Between the casing of a centrifugal sprayer pump and the nose of its nylon impeller, a ring must limit the liquid that leaks from the 9 bar side back to the inlet, without touching the nose at 5,600 rpm. Measured backwards from a shoulder in the casing, the ring has a 57 mm bore about 16 mm deep to sit in, and the nose, 52.6 mm across once swollen with water, reaches from 1 to 17 mm, with its first 1.2 mm tapered. The casing is fitted last, so the nose enters the ring from behind and unseen; the liquid is water, pesticide or fertiliser at up to 60 °C, and 4,000 rings are needed a year.

I turn the ring from 304 stainless tube. Plain steel would rust in these liquids, and rust in a narrow gap would rub the nylon.

The bore is 53.1 mm, which leaves 0.25 mm a side. The gap's area is π × 52.85 × 0.25 = 41.5 mm². At 9 bar and a flow coefficient of about 0.5, it passes roughly 41.5 mm² × 42 m/s × 0.5, or some 50 L/min. The ring is 15 mm long, so the straight part of the gap is 11.6 mm.

The outside is 57.07 mm, a press fit of 0.07 mm. Pressing closes the gap by at most about 0.04 mm a side. The pump's own pressure pushes the ring against the shoulder, so the fit need not hold it against thrust.

The front millimetre of the outside tapers to 56.4 mm to start the pressing. At the rear the bore flares to 54.7 mm and guides the nose in.

The part in CadQuery (millimetres):

```python
"""Wear ring."""

import cadquery as cq

RING_D = 57
RING_H = 15
RING_GAP = 0.25
RING_LEAD = 0.8
BAND_D = 52.6

OUTSIDE = [(RING_D / 2 - 0.3, 0), (RING_D / 2 + 0.035, 1), (RING_D / 2 + 0.035, RING_H)]
BORE = [(BAND_D / 2 + RING_GAP, 0), (BAND_D / 2 + RING_GAP, RING_H - 1.2), (BAND_D / 2 + RING_GAP + RING_LEAD, RING_H)]

# A round body from its half section in (radius, z).
result = (
    cq.Workplane("XZ")
    .polyline(OUTSIDE + BORE[::-1])
    .close()
    .revolve(360, (0, 0, 0), (0, 1, 0))
)
```
